Main half of a plug-in surge cartridge that is pulled by hand.
- Datum: x up from the pole's middle, y out from the rail's face, z sideways. The well is x ±22.75, floor y 18, z ±9. Its key slot, x 0.75 to 3.05, reaches down to y 11.75.
- Two contact blades, 1.21 thick, at x ±13.2, with 4.5 mm necks through the back wall.
- Varistor 34 x 34 x 5, centre y 43, potted in liquid epoxy up to z -1.05. Its solder pad stays bare at z -1. Its earth tab, 0.8 thick, runs back to the lower blade at x -12.6 to -11.8, z -7.15 to -1.
- A shutter slides 16 mm along x just above the pad. Its green flag shows at x 15 through a clear pane, 4.4 x 9 x 1. Without the flag, another colour must show.
- The lid closes at z 7.15 with four hooks, 5 wide, at y 22.5 and 48, that catch at z 2.3.
- Upside-down insertion must be impossible.
- 40,000 a year.

Everything but the pane goes in from one side, including the resin, so the case is an open tray in PA6 V0 with its floor at z -7.15. The end walls are 1.5 mm and the floor 1.8 mm.

Two cross walls make a bed from y 25.4 to 60.6, which leaves 0.6 mm of resin behind and in front of the varistor. Their tops lie at z -0.85, 0.2 mm above the resin, so the shutter rides on them and not on the pad. A notch lets the earth tab through. It is 1.1 mm wide for a 0.8 mm tab and open down to the floor, so a gap of 0.1 to 0.15 mm stays on each side of the tab, under up to 6.1 mm of liquid epoxy. What ran out there would lower the bed and set in the blades' space behind it. So before the varistor goes in, the notch gets a 1 mm bead of non-sag epoxy from the floor to z -1.05, which the tab beds into and which sets before the pour. Any that the tab pushes up above the walls is wiped off while wet, because the shutter slides across the notch.

The blades drop into 1.44 mm slots that are open towards the lid. A rib at x 1 to 2.8 on the back enters the key slot; upside down it meets solid floor.

Hook windows pierce the end walls, and the pane sits in a recess round a 3.4 x 8 mm opening. Slides form these. A rib of the case's own orange stands behind the opening and shows once the flag has gone. Three ribs on each end, 0.4 mm high, give the fingers a hold.

CAD program (build123d, mm):

```python
"""Cartridge case."""

from build123d import *

CUT = Mode.SUBTRACT
DRAFT = 0.5
HALF = 8.95
SIDE = 1.8
WALL = 1.5
NOSE = 22.5
ROOM = HALF - SIDE
WELL = 18
KEY_X, KEY_Y = (1, 2.8), 12  # off-centre rib on the cartridge's back
CARTRIDGE_EDGE, CARTRIDGE_FRONT, GRIP_RIBS, GRIP_TOP = 64.6, 66.4, (56, 59, 62), NOSE + 0.4
WINDOW_X = 15
WINDOW_Y = 64.1
WINDOW = (4.4, 9)
BLADE_X = 13.2
BLADE_T = 1.21
BLADE_NECK = 4.5
VARISTOR_Y = 43
TAB_T = 0.8
BED, BED_WALL, DECK = (25.4, 60.6), 1, -1  # the varistor's resin bed, and the level of its solder pad
FLAG_Y = 61.8
FLAG_T = 1.2
SHUTTER_Z = DECK + 0.15
SNAP_Y = (22.5, 48)
SNAP_W = 5
SNAP_CATCH = 2.3
SNAP_TIP = 0.8
BLADE_FACE = BLADE_X - BLADE_T / 2


def outline(*points, mode=Mode.ADD):
    anticlockwise = sum(a[0] * b[1] - a[1] * b[0] for a, b in zip(points, points[1:] + points[:1])) > 0
    Polygon(*(points if anticlockwise else points[::-1]), align=None, mode=mode)


def rect(x0, x1, y0, y1, mode=Mode.ADD):
    outline((x0, y0), (x1, y0), (x1, y1), (x0, y1), mode=mode)


def both_ends(x0, x1, y0, y1, mode=Mode.ADD):
    for s in (1, -1):
        rect(s * x0, s * x1, y0, y1, mode)


def level(z):
    return Plane.XY.offset(z)


def front(y):
    """The plane that faces out of a module at depth y."""
    return Plane((0, y, 0), x_dir=(1, 0, 0), z_dir=(0, 1, 0))


def drafted(sketch, amount, taper=DRAFT, both=False, mode=Mode.ADD):
    """A sketch extruded so that it narrows away from its plane."""
    solids = []
    for face in sketch.sketch.faces():
        for way in [face.normal_at() * a for a in (amount, -amount)[:1 + both]]:
            solid = Solid.extrude(face, way)
            sides = [side for side in solid.faces() if abs(side.normal_at().dot(way)) < 1e-6]
            solids.append(solid.draft(sides, Plane(face.center(), z_dir=way), taper) if taper else solid)
    add(solids, mode=mode)
    if part := sketch.builder_parent:  # the sketch is used up
        part.pending_faces, part.pending_face_planes = [], []


def cartridge_body(z0, z1):
    with BuildPart(mode=Mode.PRIVATE) as body:
        with BuildSketch(level(z0)) as sketch:
            with BuildLine():
                sides = Polyline((NOSE, CARTRIDGE_EDGE), (NOSE, WELL), (-NOSE, WELL), (-NOSE, CARTRIDGE_EDGE))
                ThreePointArc(sides @ 0, (0, CARTRIDGE_FRONT), sides @ 1)
            make_face()
            rect(*KEY_X, KEY_Y, WELL)
            for y in GRIP_RIBS:
                both_ends(NOSE - 1, GRIP_TOP, y - 0.8, y + 0.8)
        drafted(sketch, z1 - z0, taper=DRAFT if abs(z1 - z0) > 3 else 0)
    return body.part


def window_opening():
    with BuildPart(mode=Mode.PRIVATE) as opening:
        for y, grow in ((FLAG_Y + FLAG_T - 0.5, -1), (WINDOW_Y, 0.4)):
            with BuildSketch(front(y)):
                with Locations((WINDOW_X, 0)):
                    RectangleRounded(WINDOW[0] + grow, WINDOW[1] + grow, 1)
            extrude(amount=40)
    return opening.part


def snap_windows(s):
    with BuildPart(mode=Mode.PRIVATE) as windows:
        with BuildSketch(level(SNAP_TIP - 0.1)):
            for y in SNAP_Y:
                rect(s * (NOSE - WALL - 0.5), s * 2 * NOSE, y - SNAP_W / 2 - 0.05, y + SNAP_W / 2 + 0.05)
        extrude(amount=SNAP_CATCH - SNAP_TIP + 0.15)
    return windows.part


inner = NOSE - WALL
with BuildPart() as case:
    add(cartridge_body(ROOM, -HALF))
    with BuildSketch(level(ROOM)) as sketch:
        rect(-inner, inner, WELL + WALL, FLAG_Y + FLAG_T + 0.25)
        rect(WINDOW_X - 4, inner, BED[1], BED[1] + BED_WALL, CUT)  # shows orange once the flag has gone
    drafted(sketch, -2 * ROOM, mode=CUT)
    with BuildSketch(level(SHUTTER_Z)) as sketch:  # walls of the resin bed, which carry the shutter, with a notch for the earth tab, sealed with non-sag epoxy before the pour
        rect(-inner, inner, BED[0] - BED_WALL, BED[0])
        rect(-inner, inner, BED[1], BED[1] + BED_WALL)
        rect(-BLADE_FACE - 0.15, TAB_T + 0.15 - BLADE_FACE, WELL, VARISTOR_Y, CUT)
    drafted(sketch, -ROOM - SHUTTER_Z, taper=-DRAFT)
    with BuildSketch(level(ROOM)) as sketch:
        both_ends(BLADE_X - 0.72, BLADE_X + 0.72, WELL - 1, WELL + WALL + 1)
    drafted(sketch, -ROOM - BLADE_NECK / 2, mode=CUT)
    add([window_opening(), snap_windows(1), snap_windows(-1)], mode=CUT)

result = case.part
```
